- Job: carry a push tape along the back of the index finger's middle phalanx, and join the saddles before and after it.
- Distances run forward from the middle joint; heights from the finger's axis. The end joint is at 27 mm.
- The finger is 17 mm thick there, under 1 mm of foam.
- The tape, 6 × 1.5 mm, passes 12.6 mm above the middle joint and 11.4 mm above the end joint.
- Two steel leaves, 6 × 0.1 mm, enter 2.4 mm above the tape. The rear one is held by a 1.5 × 4 mm pin at 3 mm and ends at 5.5 mm. The front one slides on a like pin at 24 mm and reaches back to 11.9 mm.
- The neighbouring saddles meet it at both joints when the finger is straight.
- A band, 9 mm wide with 3.3 mm holes, holds it at 13.5 mm. Its tail must come off by hand.
- The tape's force reaches 38 N.
- One a hand, 40 a year.

The two leaves never meet: one ends at 5.5 mm and the other at 11.9 mm. So one passage, 0.6 mm high, serves both, above the tape's own passage of 6.5 × 2 mm. Both run straight through, which lets the powder out when the part is printed in PA12. The two pin holes are then drilled, 3 mm from each joint.

The passages slope by 2.5° to follow the tape from 12.6 down to 11.4 mm. The body is 9.6 mm wide, with 1.55 mm of wall at each side. It is hollowed to a radius of 9.5 mm for finger and foam, which leaves a floor of 0.9 mm under the tape at the front and 2.1 mm at the rear.

At 26.8 mm long, it stops 0.1 mm short of each joint, so the saddles butt as the finger comes straight and keep it from bending back.

A level seat at mid-length takes the band. One end stays on a stud on the back, and the tail goes over a hook on the side.

The part in FreeCAD (millimetres):

```python
"""Index second saddle."""

import math
import FreeCAD as App
import Part
from FreeCAD import Vector

TAPE_HEIGHTS = (16, 12.6, 11.4)
LEAF_LIFTS = (3.8, 2.4, 2.4)
CHANNEL_HALF, TAPE_GAP, LEAF_GAP, ROOF = 3.25, 2, 0.6, 5.3  # the passages for tape and leaves, and the saddle's back, from the tape
SADDLE_HALF = 4.8
SADDLE_DEEP = 9
SHOULDER_R = 1.5
BUTT = 0.1
LEAF_PIN = (1.5, 4)
LEAF_PIN_HOLE = 1.45
PIN_IN = 3
BANDS_X, BAND_SEATS, HOOK_DROP = (20, 13.5, -8.8), (19.8, 17.6, 16.7), 4.6  # from the middle joint, the end joint and the end joint
RADII, WIDTHS = (9.5, 8.5, 7.5), (9, 9, 7)
LENGTHS = (50, 27, 28)
BAND_T = 1.5
STUD_D, STUD_HOLE, STUD_HEAD = 2.5, 3.3, 4
STUD_HEAD_T, STUD_TOE = 1.1, 1.2  # the toe reaches over the band on the side that pulls
LINER_T = 1
X, Y, Z = Vector(1, 0, 0), Vector(0, 1, 0), Vector(0, 0, 1)


def block(x, y, z):
    return Part.makeBox(x[1] - x[0], y[1] - y[0], z[1] - z[0], Vector(x[0], y[0], z[0]))


def shouldered(x, z):
    """A block as wide as the saddle, with rounded shoulders."""
    body = block(x, (-SADDLE_HALF, SADDLE_HALF), z)
    shoulders = [e for e in body.Edges
                 if abs(e.CenterOfMass.z - z[1]) < 1e-3
                 and abs(abs(e.CenterOfMass.y) - SADDLE_HALF) < 1e-3]
    return body.makeFillet(SHOULDER_R, shoulders)


def slot(at, along, r, toe):
    """A slot's outline that runs upward from one centre to the other."""
    side = along.cross(Z)
    top = at + Z * toe
    a, b = top - side * r, top + side * r
    c, d = at + side * r, at - side * r
    return Part.Wire([
        Part.Arc(a, top + Z * r, b).toShape(),
        Part.LineSegment(b, c).toShape(),
        Part.Arc(c, at - Z * r, d).toShape(),
        Part.LineSegment(d, a).toShape(),
    ])


def stud(at, along, head=STUD_HEAD, toe=STUD_TOE):
    """A stud on which a band is buttoned, with a chamfered root. The toe of its head points upward."""
    neck = BAND_T + 0.1
    base = at + along * neck
    r = head / 2
    r_end = r - STUD_HEAD_T * math.tan(math.radians(30))
    if toe:
        top = Part.makeLoft([slot(base, along, r, toe),
                             slot(base + along * STUD_HEAD_T, along, r_end, toe)], True, True)
    else:
        top = Part.makeCone(r, r_end, STUD_HEAD_T, base, along)
    return [
        Part.makeCylinder(STUD_D / 2, neck, at, along),
        Part.makeCone(STUD_HOLE / 2, STUD_D / 2, (STUD_HOLE - STUD_D) / 2, at, along),
        top,
    ]


def hook(at, along):
    """A stud whose head is no wider than its neck."""
    return stud(at, along, STUD_D)


def passage(x, lift, gap):
    """Along a track, at this height over the tape."""
    return block(x, (-CHANNEL_HALF, CHANNEL_HALF), (lift - gap / 2, lift + gap / 2))


length = LENGTHS[1]
slope = math.degrees(math.atan2(TAPE_HEIGHTS[1] - TAPE_HEIGHTS[2], length))
track = App.Placement(Vector(0, 0, TAPE_HEIGHTS[1]), App.Rotation(Y, -slope)).toMatrix()

# A saddle's body: a bar with rounded shoulders along the track, trimmed to its side view.
bar = shouldered((-60, 60), (-SADDLE_DEEP, ROOF)).transformed(track)
bar = bar.common(block((BUTT - length, -BUTT), (-2 * SADDLE_HALF, 2 * SADDLE_HALF), (0, 20)))

# What each saddle has: a level seat for the band, with a stud on its back and a hook on the far side, and a hollow for finger and liner.
x, top = BANDS_X[1] - length, BAND_SEATS[1]
seat = shouldered((x - WIDTHS[1] / 2, x + WIDTHS[1] / 2), (top - 3, top))
studs = stud(Vector(x, 0, top), Z, toe=0) + hook(Vector(x, SADDLE_HALF, top - HOOK_DROP), Y)
part = bar.multiFuse([seat] + studs).removeSplitter()
part = part.cut(Part.makeCylinder(RADII[1] + LINER_T, 120, Vector(-60, 0, 0), X))

cuts = [
    passage((-length - 2, 2), 0, TAPE_GAP),
    passage((-length - 2, 2), LEAF_LIFTS[1], LEAF_GAP),
]
for pin_x in (-PIN_IN, PIN_IN - length):
    cuts.append(Part.makeCylinder(LEAF_PIN_HOLE / 2, LEAF_PIN[1] + 0.5, Vector(pin_x, 0, ROOF), -Z))
for tool in cuts:
    part = part.cut(tool.transformed(track))

result = part.removeSplitter()
Part.show(result)
```
